This is the top shell of a small camera quadcopter, 100,000 a year. It closes the body, and beginners will land on it. Datum: middle of the craft at landing level; x sideways, y aft, z up, in mm.

It meets the hull at z 29.4 ahead of y −63.6, at 33 back to −15, and at 14.2 behind −13. Screws of 1.4 come up through a plate whose top is at z 34.7 at (±10.5, −48.4), and at 15.9 at (±19.2, 37.5). The shell also holds this plate, the deck, down beside the arms' sockets. Rear hinges need room out to x ±28, up to z 20.

Five lenses with 1.6 holes are fixed under the roof for good. An 8.3 button stands at (0, −8.4), its flange's top at z 36.6. Its ear has a 3.4 hole at (0, −0.2), slides on a boss there and is kept by a 1.4 screw. The battery, 29 wide, top at 21.35 with 1.5 chamfers, slides out aft and must not enter upside down. Light beams of 3 leave sideways at y 0, z 24.6, and their echoes come back in at y −5.7, z 28.4. Above z 24.4 the folded front arms lie alongside, their inner sides at x ±19.9 at y −13 and at ±21 beside the light beams. The nose trim's port and fins come out through the front wall, within x ±15 and below z 35. The infrared board behind them, its top at z 36.9, is held down from above. Warm air must get out. Stay below z 55.

A thin shell that takes knocks, screws and staking points to moulded ABS. The walls are 1.2 mm and the roof 1.35 mm, with 1° of draft and a 0.6 mm radius where they meet clear of the lenses.

The lenses go on eight moulded studs of 1.4 mm, whose ends are melted into 2.8 mm heads. That needs no screws or glue. Four bosses come down to the plate and take the thread-forming screws in 1.1 mm pilots.

Over the rear hinges the wall swells into two housings, 59 mm across both, so the waist ahead of them stays narrow. A long collar guides the button and ends at z 37, which leaves its flange 0.4 mm of free play.

The battery's opening narrows upward to 29.5 mm, with filled top corners that match the chamfers and turn away an inverted case. Seven slots above it let warm air out. These slots and the side ports need side cores in the mould. The ports' tubes end at x ±20.5, which leaves 0.5 mm to the folded front arms. At ±21 the arms would touch their rims.

The part in FreeCAD (millimetres):

```python
"""Canopy."""

import math
import FreeCAD as App
import Part
from FreeCAD import Vector

DRAFT = 1.0
WALL = 1.2
COVE = 0.6
PILOT_D = 1.1
BOSS_D = 3.2
RIM = {"front": 33, "rear": 14.2}
NOSE_RIM = 29.4
SEAM = [(-95, NOSE_RIM), (-63.6, NOSE_RIM), (-63, RIM["front"]), (-15, RIM["front"]), (-13, RIM["rear"]), (60, RIM["rear"])]  # y, z
CANOPY_PLAN = [(0, -80.4, 8), (5.4, -79.2, 6), (15.7, -72.4), (15.9, -76.4), (24.7, -68.4, 5), (28, -46, 40), (28.3, -29.3, 2), (18.5, -16, 1), (18.3, 41.6, 2), (0, 42.6, 40)]
ROOF = [
    (-86, 29.0, 1.3, 28.9, 3.6, 28.7, 15.0, 24.0, 16.6, 23.6, 18.5, 22.4),
    (-78, 37.7, 1.5, 37.6, 6.0, 36.9, 15.2, 33.8, 16.8, 33.6, 19.5, 31.9),
    (-73, 40.5, 1.6, 40.4, 9.0, 39.7, 15.3, 38.0, 16.9, 38.4, 21.0, 36.5),
    (-66, 42.7, 1.7, 42.6, 12.0, 42.0, 15.6, 40.7, 17.4, 42.0, 23.0, 40.8),
    (-56, 44.4, 1.7, 44.3, 15.0, 43.8, 17.4, 42.9, 19.2, 44.2, 25.0, 43.6),
    (-45, 45.6, 1.7, 45.5, 16.8, 44.9, 19.4, 44.0, 21.4, 45.0, 26.3, 44.3),
    (-30, 46.7, 1.7, 46.6, 15.4, 45.4, 19.5, 44.0, 22.0, 44.1, 27.0, 43.2),
    (-18, 46.3, 1.7, 46.2, 13.6, 45.0, 17.9, 42.0, 21.0, 41.9, 27.0, 41.0),
    (-6, 44.9, 1.7, 44.85, 12.4, 43.8, 17.1, 39.8, 20.0, 39.7, 27.0, 38.4),
    (8, 43.0, 1.7, 42.95, 11.5, 42.0, 15.6, 38.5, 20.0, 37.9, 27.0, 36.2),
    (24, 40.1, 1.7, 40.05, 11.0, 39.4, 13.4, 37.6, 20.0, 36.0, 27.0, 33.7),
    (48, 34.0, 1.7, 33.95, 10.6, 33.8, 12.4, 33.0, 20.0, 32.0, 27.0, 30.0)]
SPINE_STEP = [(-86, 0.1), (-74, 0.25), (-60, 0.55), (-34, 0.7), (-16, 0.3), (48, 0.1)]  # y, and how far the spine stands proud
RIDGE_STEP, STEP_RUN = 0.55, 0.7
ROOF_BULGE = [0, 0.2, 0, 0.1, 0.12, 0.3]  # of the strips between the roof's creases, from the spine outward
ROOF_T = 1.35  # measured upright
ROOF_COVES = {5: (0.4, 0.55, 0.75, 0.97), 6: (0.02, 0.12, 0.24, 0.36, 0.5, 0.62, 0.76, 0.9), 7: (0.42, 0.5, 0.6, 0.7, 0.85, 0.98), 8: (0.05, 0.3, 0.37, 0.41, 0.65, 0.87, 0.91, 1.01)}
SPONSON = [(10, 14.2), (18, 14.2), (21.6, 15.6, 2), (28.2, 16, 3), (29.5, 24, 12), (29.5, 31.5, 5), (25.4, 37.6, 6), (18.4, 40.8), (10, 40.8)]
SPONSON_TOP, SPONSON_EDGE = 22, 0.8
SPONSON_BLEND = [(24, SPONSON_TOP, 9), (16, 25.9)]  # x, z: its top sweeps up into the flank
NOSTRIL = [(3.4, -67, 1.3), (10.4, -63.8, 7), (15.1, -48, 0.8), (3.2, -50.2, 0.8)]
NOSTRIL_DEEP, NOSTRIL_RAMP = 0.15, 3.6  # at its rear edge, and the slope of its floor
GRILLE = [(15.5, 25), (15.1, 36.2), (4, 34.2), (0, 33.9)]  # half of it: x, z
EYE = [(17.5, -72.8, 0.3), (22.3, -67.2, 9), (24.5, -54.8, 0.4), (20.6, -51, 0.4), (17.2, -59, 14)]
EYE_SLOT = [(24.7, -53.7, 0.4), (25, -51.4, 0.4), (21.1, -47.6, 0.4), (20.8, -49.9, 0.4)]
EYE_STEP = (0.4, 3.4)
STRIPE = [(-1.1, -78.2, 0.8), (1.1, -78.2, 0.8), (0.9, -29.5, 0.7), (-0.9, -29.5, 0.7)]
GILLS = [(14.8, 16.9, -16.6), (13.9, 16.8, -11.2), (13.1, 16.5, -5.4), (12.4, 15.9, 0.6)]  # x, x, and y of the front edge
GILL_L, GILL_RAKE = 3.9, 0.7
VENT = [(2.7, 6.2, 0.4), (7.1, 10, 0.4), (7.3, 33, 0.4), (3.1, 34.6, 0.4)]
CREASE = [(0, -28.4), (0, -13.6)]
PANEL_LINES = [[(13.7, -46.4), (11.9, -27, 80), (10.9, -6, 80), (9.7, 24)], [(14.6, -46.2), (17.2, -41.6, 14), (18.4, -35)]]
LINE_W, LINE_DEEP = 0.5, 0.25
BUTTON_Y = -8.4
BUTTON_D = 8.4
BUTTON_SEAT = 36.6
BUTTON_LASH = 0.4  # the button rests on the switch, this far under the long collar that guides it
BUTTON_FLANGE = 1
BUTTON_EAR = 8.2
BUTTON_DROP = 0.7
BUTTON_SCREW = (0, BUTTON_Y + BUTTON_EAR, BUTTON_SEAT - BUTTON_FLANGE - BUTTON_DROP)
TAIL_VENTS, TAIL_VENT = range(-9, 10, 3), (1.4, 25.5, 32)  # each x; width, z, z. The main board's warm air leaves here
DECK_RIBS = {"front": (23.4, -23.6, 36), "rear": (28.2, 21, 0)}  # root in the wall, and angle: they hold the deck down beside its sockets
SIDE_PORT = (0, 24.6)  # y, z of the tube that a side emitter shines through
SIDE_PORT_D, SIDE_PORT_BORE, SIDE_PORT_X = 4.8, 3, 20.5  # the tube ends 0.5 short of a folded front arm
SIDE_WINDOW = (-7.8, -3.6, 27.1, 29.7, 1)  # y, y, z, z, corner: its echo comes in here, behind the shoulder
STUDS = {"centre": [(3, -72.8), (-3, -38)], "eye": [(18, -50)], "tail": [(9.6, 3.4), (9.4, 24)]}
FLANGE_T = 1.5
STUD_D = 1.4
STUD_HEAD = (2.8, 0.7)
TRAY_FLOOR = 26.7
SHELL_SCREWS = {"front": (10.5, -48.4), "rear": (19.2, 37.5)}
DECK_T = 1.7
SADDLE = 21.5
PACK = (14.5, -22, 50.4, 5.35, 21.35)  # half its width, y, y, z, z
PACK_GAP = 0.25
PACK_KEY = 1.5
NOSE_BOARD = (27.2, 9, 0.8, -66.2)  # width, height, thickness, y of its back
TOP_VIEW = App.Placement()
SIDE_VIEW = App.Placement(Vector(), App.Rotation(Vector(1, 1, 1), 120))  # draws (y, z), rises along +x
FRONT_VIEW = App.Placement(Vector(), App.Rotation(Vector(1, 0, 0), 90))  # draws (x, z), rises along -y


def both(half):
    """A whole outline from its half at +x."""
    return [*half, *((-x, *rest) for x, *rest in half[::-1] if x)]


def flipped(points, side):
    return [(side * x, *rest) for x, *rest in points]


def shifted(points, dx, dy):
    return [(x + dx, y + dy, *rest) for x, y, *rest in points]


def turned(points, angle, about=(0, 0)):
    c, s = math.cos(math.radians(angle)), math.sin(math.radians(angle))
    return [(about[0] + x * c - y * s, about[1] + x * s + y * c, *rest) for x, y, *rest in points]


def oblong(x0, x1, y0, y1, r=0):
    return [(x0, y0, r), (x1, y0, r), (x1, y1, r), (x0, y1, r)]


def outline(points, grow=0.0, z=0.0):
    """A closed wire through corners (x, y, radius), moved outward by grow."""
    spots = [Vector(p[0], p[1], z) for p in points]
    hand = math.copysign(1, sum(a.cross(b).z for a, b in zip(spots, spots[1:] + spots[:1])))
    corners = []
    for k, (spot, point) in enumerate(zip(spots, points)):
        come, go = (spot - spots[k - 1]).normalize(), (spots[(k + 1) % len(spots)] - spot).normalize()
        bend = come.cross(go).z
        if abs(bend) < 1e-9:
            continue
        tip = spot + Vector(come.y + go.y, -come.x - go.x, 0) * (hand * grow / (1 + come.dot(go)))
        if len(point) < 3 or not point[2]:
            corners.append([tip])
            continue
        r, half = max(point[2] + grow * math.copysign(1, bend * hand), 0.2), math.acos(come.dot(go)) / 2
        corners.append([tip - come * (r * math.tan(half)), tip + (go - come).normalize() * (r * (1 / math.cos(half) - 1)), tip + go * (r * math.tan(half))])
    edges = []
    for this, after in zip(corners, corners[1:] + corners[:1]):
        if len(this) > 1:
            edges.append(Part.Arc(*this).toShape())
        edges.append(Part.makeLine(this[-1], after[0]))
    return Part.Wire(edges)


def prism(points, z0, z1, grow=0.0, draft=0.0, true_at=None, on=TOP_VIEW):
    """An outline raised from z0 to z1. It narrows toward z1 by the draft, and has its own size at z0 or at true_at."""
    if draft:
        slope = math.copysign(1, z1 - z0) * math.tan(math.radians(draft))
        solid = Part.makeLoft([outline(points, grow - slope * (z - (z0 if true_at is None else true_at)), z) for z in (z0, z1)], True, True)
    else:
        solid = Part.Face(outline(points, grow, z0)).extrude(Vector(0, 0, z1 - z0))
    return solid.transformed(on.toMatrix())


def post(x, y, z0, z1, d, draft=0.0, on=TOP_VIEW):
    """A pin or hole of diameter d at z0, which narrows toward z1 by the draft."""
    foot = App.Placement(Vector(x, y, z0), App.Rotation(Vector(1, 0, 0), 0 if z1 > z0 else 180))
    tall = abs(z1 - z0)
    if draft:
        solid = Part.makeCone(d / 2, d / 2 - tall * math.tan(math.radians(draft)), tall)
    else:
        solid = Part.makeCylinder(d / 2, tall)
    return solid.transformed((on * foot).toMatrix())


def pilot(x, y, mouth, floor):
    """A blind hole for a thread-forming screw, with the least draft."""
    return post(x, y, mouth, floor, PILOT_D + abs(floor - mouth) * math.tan(math.radians(0.6)), 0.6)


def under(line, reach=60):
    """All that lies below a line of the side view."""
    return prism([*line, (line[-1][0], -40), (line[0][0], -40)], -reach, reach, on=SIDE_VIEW)


def level(line, u):
    """The height of such a line at u."""
    (u0, z0), (u1, z1) = next(pair for pair in zip(line, line[1:]) if pair[1][0] >= u)
    return z0 + (z1 - z0) * (u - u0) / (u1 - u0)


def between(rows, at):
    """The row at this place, on curves that pass through the given rows and never overshoot them."""
    rates = [[(v - u) / (b[0] - a[0]) for u, v in zip(a, b)] for a, b in zip(rows, rows[1:])]
    slopes = [rates[0], *([2 * p * q / (p + q) if p * q > 0 else 0 for p, q in zip(a, b)] for a, b in zip(rates, rates[1:])), rates[-1]]
    k = min(sum(row[0] <= at for row in rows[1:]), len(rows) - 2)
    step = rows[k + 1][0] - rows[k][0]
    t = (at - rows[k][0]) / step
    return [(1 + 2 * t) * (1 - t) ** 2 * a + t * (1 - t) ** 2 * step * p + t * t * (3 - 2 * t) * b + t * t * (t - 1) * step * q
            for a, b, p, q in zip(rows[k], rows[k + 1], slopes[k], slopes[k + 1])]


def evenly(rows, count):
    return [between(rows, rows[0][0] + (rows[-1][0] - rows[0][0]) * k / (count - 1)) for k in range(count)]


def bow(a, b, rise):
    """A shallow curve from a to b that stands above its chord by rise."""
    curve = Part.BezierCurve()
    curve.setPoles([a, (a + b) * 0.5 + Vector(0, 0, 2 * rise), b])
    return curve.toShape()


def chain(*spots):
    return [Part.makeLine(a, b) for a, b in zip(spots, spots[1:])]


SIDES = (1, -1)


def roof_line(y):
    """The crown's z at y, and the creases (x, z) from the spine outward."""
    _, crown, *rails = between(ROOF, y)
    spine, ridge, *rest = zip(rails[::2], rails[1::2])
    return crown, [spine, (spine[0] + STEP_RUN, spine[1] - between(SPINE_STEP, y)[1]), ridge, (ridge[0] + STEP_RUN, ridge[1] - RIDGE_STEP), *rest]


def make_roof_body():
    sections = []
    for y, *_ in evenly(ROOF, 24):
        crown, creases = roof_line(y)
        left = [Vector(x, y, z) for x, z in creases]
        skirt = [left[-1], Vector(38, y, left[-1].z - 38 + left[-1].x), Vector(38, y, -5)]
        right, far = ([Vector(-p.x, y, p.z) for p in half[::-1]] for half in (left, skirt))
        sections.append(Part.Wire([bow(right[-1], left[0], crown - left[0].z), *map(bow, left, left[1:], ROOF_BULGE), *chain(*skirt, *far), *map(bow, right, right[1:], ROOF_BULGE[::-1])]))
    return Part.makeLoft(sections, True, False, False, 8)


roof_body = make_roof_body()


def roof(drop=0.0):
    """All that lies under the canopy's top, lowered by drop."""
    return roof_body.translated(Vector(0, 0, -drop))


def roof_z(x, y):
    crown, creases = roof_line(y)
    return level([(0, crown), *creases], abs(x))


def nostril_floor(drop):
    y = NOSTRIL[2][1]
    return roof(NOSTRIL_DEEP + drop).rotated(Vector(0, y, roof_z(8, y)), Vector(1, 0, 0), NOSTRIL_RAMP)


def canopy_walls(wall):
    return prism(both(CANOPY_PLAN), 5, 60, -wall, DRAFT, RIM["front"])


def ceiling(spot):
    """The point of the roof's underside above or below this spot."""
    plumb = Part.makeLine(Vector(spot.x, spot.y, 60), Vector(spot.x, spot.y, 0)).common(roof_body)
    return Vector(spot.x, spot.y, max(v.Z for v in plumb.Vertexes) - ROOF_T)


def roof_cove(corner, shares, side):
    """The radius between roof and wall, inside the stretch of wall that starts at this corner of the plan. It has a section at each share of that stretch."""
    start, end = (Vector(side * x, y, 0) for x, y, *_ in CANOPY_PLAN[corner:corner + 2])
    inward, up = (end - start).normalize().cross(Vector(0, 0, -side)), Vector(0, 0, 1)
    sections = []
    for share in shares:
        foot = start + (end - start) * share + inward * WALL
        apex = ceiling(foot + inward * ((ceiling(foot).z - RIM["front"]) * math.tan(math.radians(DRAFT))))
        slope = (ceiling(apex + inward * COVE) - apex).normalize()
        half = math.acos(-slope.z) / 2
        reach, sunk = COVE / math.tan(half) + 0.1, 0.06  # its ends lie just inside wall and roof
        low, high = apex - up * reach - inward * sunk, apex + slope * reach + up * sunk
        middle = apex + (slope - up).normalize() * (COVE * (1 / math.sin(half) - 1))
        sections.append(Part.Wire([Part.Arc(low, middle, high).toShape(), *chain(high, apex + (up - inward) * COVE, low)]))
    return Part.makeLoft(sections, True, True)


def sponson(side, wall):
    """The housing over a rear hinge, with its chamfered top."""
    plan, slope, top = flipped(SPONSON, side), math.tan(math.radians(DRAFT)), SPONSON_TOP - wall
    edge, crest = 0.2 if wall else SPONSON_EDGE, SPONSON_BLEND[-1][1]
    walls = Part.makeLoft([outline(plan, -wall - slope * (z - RIM["rear"]) - more, z) for z, more in ((5, 0), (top - edge, 0), (top + 3.2, edge + 3.2))], True, True)
    return walls.common(prism(flipped([(0, 0), (40, 0), (40, SPONSON_TOP), *SPONSON_BLEND, (0, crest)], side), 0, -50, -wall, on=FRONT_VIEW))


def windows(kind, side=1):
    """The openings that one lens fills."""
    shapes = {"centre": [STRIPE],
              "eye": [EYE, *(shifted(EYE_SLOT, EYE_STEP[0] * k, EYE_STEP[1] * k) for k in range(3))],
              "tail": [VENT, *([(x, y, 0.5), (far, y + GILL_RAKE, 0.5), (far - 0.2, y + GILL_RAKE + GILL_L, 0.5), (x - 0.3, y + GILL_L, 0.5)] for x, far, y in GILLS)]}[kind]
    return [flipped(shape, side) for shape in shapes]


def studs(kind, side=1):
    """Where a lens is staked: x, y and the level of the pad that the head bears on."""
    return [(side * x, y, round(roof_z(x, y) - ROOF_T - FLANGE_T - 0.8, 1)) for x, y in STUDS[kind]]


def fine_line(line):
    """A narrow strip along a line that runs fore and aft."""
    return prism([*shifted(line, LINE_W / 2, 0), *shifted(line, -LINE_W / 2, 0)[::-1]], 30, 50)


def button_bore():
    return post(0, BUTTON_Y, BUTTON_SEAT, 50, BUTTON_D + 0.18, 0.6)


def side_holes(side):
    """The bore of a side emitter's tube, and the window for its echo."""
    return [post(*SIDE_PORT, side * 25, side * 16.8, SIDE_PORT_BORE + 0.1, 0.6, SIDE_VIEW), prism(oblong(*SIDE_WINDOW), side * 16.8, side * 20, on=SIDE_VIEW)]


def grille(y0=69, y1=95):
    return prism(both(GRILLE), y0, y1, on=FRONT_VIEW)


def tail_door(z0, z1):
    """The opening that the battery passes, wider at z0. Filled top corners turn away a battery that is upside down."""
    w, key = PACK[0] + PACK_GAP, PACK_KEY
    return prism(both([(w + 0.8, z0), (w, z1 - key), (w - key, z1)]), -38.2, -70, on=FRONT_VIEW)


def tail_vents():
    width, z0, z1 = TAIL_VENT
    return [prism(oblong(x - width / 2, x + width / 2, z0, z1, 0.6), -40.4, -44, on=FRONT_VIEW) for x in TAIL_VENTS]


LENSES = [("centre", 1), ("eye", 1), ("eye", -1), ("tail", 1), ("tail", -1)]

canopy = canopy_walls(0).common(roof())
canopy = canopy.cut([prism(flipped(NOSTRIL, s), 35, 50).cut(nostril_floor(0)) for s in SIDES])
canopy = canopy.cut([fine_line(line).cut(roof(LINE_DEEP)) for line in (CREASE, *(flipped(line, s) for line in PANEL_LINES for s in SIDES))])
canopy = canopy.fuse([sponson(s, 0) for s in SIDES])
canopy = canopy.fuse([post(*SIDE_PORT, s * 17.8, s * SIDE_PORT_X, SIDE_PORT_D + 0.1, DRAFT, SIDE_VIEW) for s in SIDES])
room = canopy_walls(WALL).common(roof(ROOF_T))
room = room.cut([prism(flipped(NOSTRIL, s), 35, 50, 1).cut(nostril_floor(ROOF_T + 0.05)) for s in SIDES])
room = room.cut([roof_cove(*run, s) for run in ROOF_COVES.items() for s in SIDES])
canopy = canopy.cut([room, *(sponson(s, WALL) for s in SIDES)])
canopy = canopy.cut([under(SEAM), grille(), tail_door(8, SADDLE)])

# Bosses for the shell screws, the button's collar and boss, and the ribs over deck and infrared board
(xf, yf), (xr, yr) = SHELL_SCREWS["front"], SHELL_SCREWS["rear"]
canopy = canopy.fuse([post(s * xf, yf, roof_z(xf, yf) - 0.8, RIM["front"] + DECK_T, BOSS_D + 0.2, DRAFT) for s in SIDES])
canopy = canopy.fuse([prism(flipped(oblong(xr - 1.6, xr + 1.6, yr - 1.6, yr + 1.9, 0.8), s), 26, RIM["rear"] + DECK_T, 0, 0.6, RIM["rear"] + DECK_T).common(sponson(s, WALL / 2)) for s in SIDES])
collar = BUTTON_SEAT + BUTTON_LASH
canopy = canopy.fuse([post(0, BUTTON_Y, collar, 50, BUTTON_D + 2, -0.6).common(roof(0.7)), post(*BUTTON_SCREW, 50, BOSS_D - 0.1, -0.6).common(roof(0.7))])
canopy = canopy.fuse(prism(oblong(-0.45, 0.45, BUTTON_Y, BUTTON_SCREW[1]), 50, collar, 0, 0.6, collar).common(roof(0.7)))
canopy = canopy.cut(pilot(*BUTTON_SCREW, roof_z(*BUTTON_SCREW[:2]) - 2))
canopy = canopy.fuse([prism(flipped(turned(oblong(-2.4, 0, -0.4, 0.4), angle, (x, y)), s), top, RIM[end] + DECK_T + 0.05, 0, 0.6, RIM[end] + DECK_T).common(roof(0.7))
                      for (end, (x, y, angle)), top in zip(DECK_RIBS.items(), (50, SPONSON_TOP - 0.9)) for s in SIDES])
nose_rib = prism(oblong(-0.5, 0.5, NOSE_BOARD[3] - 2, NOSE_BOARD[3] + 1), TRAY_FLOOR + WALL + NOSE_BOARD[1] + 0.1, 50).translated(Vector(-3.6, 0, 0))
canopy = canopy.fuse(nose_rib.common(roof(0.7)))
canopy = canopy.cut([pilot(s * xf, yf, RIM["front"] + DECK_T, roof_z(xf, yf) - 2) for s in SIDES])
canopy = canopy.cut([pilot(s * xr, yr, RIM["rear"] + DECK_T, RIM["rear"] + DECK_T + 5) for s in SIDES])
canopy = canopy.cut([*(prism(w, 30, 50) for lens in LENSES for w in windows(*lens)), button_bore()])
canopy = canopy.cut([*side_holes(1), *side_holes(-1), *tail_vents()])
head_d, head_h = STUD_HEAD
canopy = canopy.fuse([post(x, y, z, roof_z(x, y) - 0.7, STUD_D, -DRAFT) for lens in LENSES for x, y, z in studs(*lens)])
canopy = canopy.fuse([post(x, y, z, z - head_h, head_d, DRAFT) for lens in LENSES for x, y, z in studs(*lens)])

result = canopy.removeSplitter()
Part.show(result)
```
